A 30 kg robot is lifted by a webbing strap over its shoulders, and each end of the strap is clamped to a round aluminium anchor by one of these. The anchor's face is 34 mm across. It has four M3 threads on a 14 mm square about its centre. The webbing is 25 mm wide and 2 mm thick, with holes to match, and lies between the anchor and this part. M3x16 socket head screws are to be used, and at least 6 mm of thread must engage. If the strap is grabbed unevenly, one end carries the whole weight. Hands and sleeves brush past, so nothing may catch. Yearly need: 600.

The cap presses webbing evenly on a round anchor, so it is a plain disc of the same 34 mm, turned from 6061-T6 bar and drilled in one milling set-up.

It is 10 mm thick. Each screw has a 6 mm counterbore 3 mm deep, which sinks its head flush, and 7 mm of metal below. With 2 mm of webbing, a 16 mm screw then has 7 mm left for the anchor's thread.

At that thickness the disc doesn't dish between the screws, and the webbing is gripped over its full width. If the grip slips, the four screws pass through the webbing and hold it: 294 / 4 = 74 N each, little for an M3.

The outer edge has a 1.5 mm chamfer for hands and sleeves. The edge against the webbing is broken by 0.4 mm so that it doesn't cut.

The model, in build123d:

```python
"""Strap cap."""

from dataclasses import dataclass, replace
from build123d import *

Y = Vector(0, 1, 0)
Z = Vector(0, 0, 1)
CUT = Mode.SUBTRACT
LEAD_IN = 0.4
CLEARANCE = {2: 2.4, 2.5: 2.9, 3: 3.4, 4: 4.5, 5: 5.5}
HEADS = {  # diameter, height, key
    "ISO4762": {2: (3.8, 2, 1.5), 2.5: (4.5, 2.5, 2), 3: (5.5, 3, 2.5), 4: (7, 4, 3), 5: (8.5, 5, 4)},
    "ISO7380": {3: (5.7, 1.65, 2), 4: (7.6, 2.2, 2.5), 5: (9.5, 2.75, 3), 6: (10.5, 3.3, 4)},
    "ISO10642": {3: (6.72, 1.86, 2), 4: (8.96, 2.48, 2.5), 5: (11.2, 3.1, 3)},
}
CAP, BUTTON, SUNK = HEADS


def facing(at, way, x_dir=None):
    """A frame at a point, its z along way."""
    way = Vector(way).normalized()
    return Location(Plane(Vector(at), x_dir=x_dir or way.cross(Z if abs(way.Z) < 0.9 else Y), z_dir=way))


def both(*corners):
    """Corners of one half of an outline, and their mirror images."""
    return [*corners, *[(-c[0], *c[1:]) for c in reversed(corners)]]


@dataclass(frozen=True)
class Screws:
    """Like screws of one joint. A seat's z points out of the head; grip is what lies between head and thread."""
    standard: str
    d: float
    length: float
    grip: float
    seats: list

    def at(self, place):
        return replace(self, seats=[place * seat for seat in self.seats])


ANCHOR_D = 34
ANCHOR_Y = (66, 78)
ANCHOR_CAP = 10
STRAP_T = 2
STRAP_HOLES = both((7, 7), (7, -7))
STRAP_SCREWS = Screws(CAP, 3, 16, 9, [facing((x, ANCHOR_Y[1] + 9, z), Y) for x, z in STRAP_HOLES])


def turned(profile, *places, mode=Mode.ADD):
    """Revolves corners (diameter, z) or (diameter, z, chamfer) about z, at each place."""
    points, corners = [Vector(c[0] / 2, 0, c[1]) for c in profile], []
    for k, (corner, p) in enumerate(zip(profile, points)):
        corners += [p + (points[j % len(points)] - p).normalized() * corner[2] for j in (k - 1, k + 1)] if len(corner) == 3 else [p]
    solid = Solid.revolve(Face(Wire.make_polygon(corners)), 360, Axis.Z)
    add([solid.moved(place) for place in places or [Location()]], mode=mode)


def clear(screws, sunk=0, past=0):
    """Clearance holes, countersunk or counterbored for the heads."""
    hole, head, end = CLEARANCE[screws.d], HEADS[screws.standard][screws.d][0], -screws.grip - past
    if screws.standard == SUNK:
        mouth = [(0, sunk), (head + 2 * sunk, sunk), (hole, (hole - head) / 2)]
    else:
        mouth = [(0, sunk), (head + 0.5, sunk), (head + 0.5, 0), (hole, 0)] if sunk else [(0, 0), (hole, 0)]
    turned([*mouth, (hole, end), (0, end)], *screws.seats, mode=CUT)


with BuildPart() as part:
    turned([(0, 0), (ANCHOR_D, 0, LEAD_IN), (ANCHOR_D, ANCHOR_CAP, 1.5), (0, ANCHOR_CAP)])
    clear(replace(STRAP_SCREWS, seats=[Pos(x, y, STRAP_SCREWS.grip - STRAP_T) for x, y in STRAP_HOLES]), sunk=4)

result = part.part
```
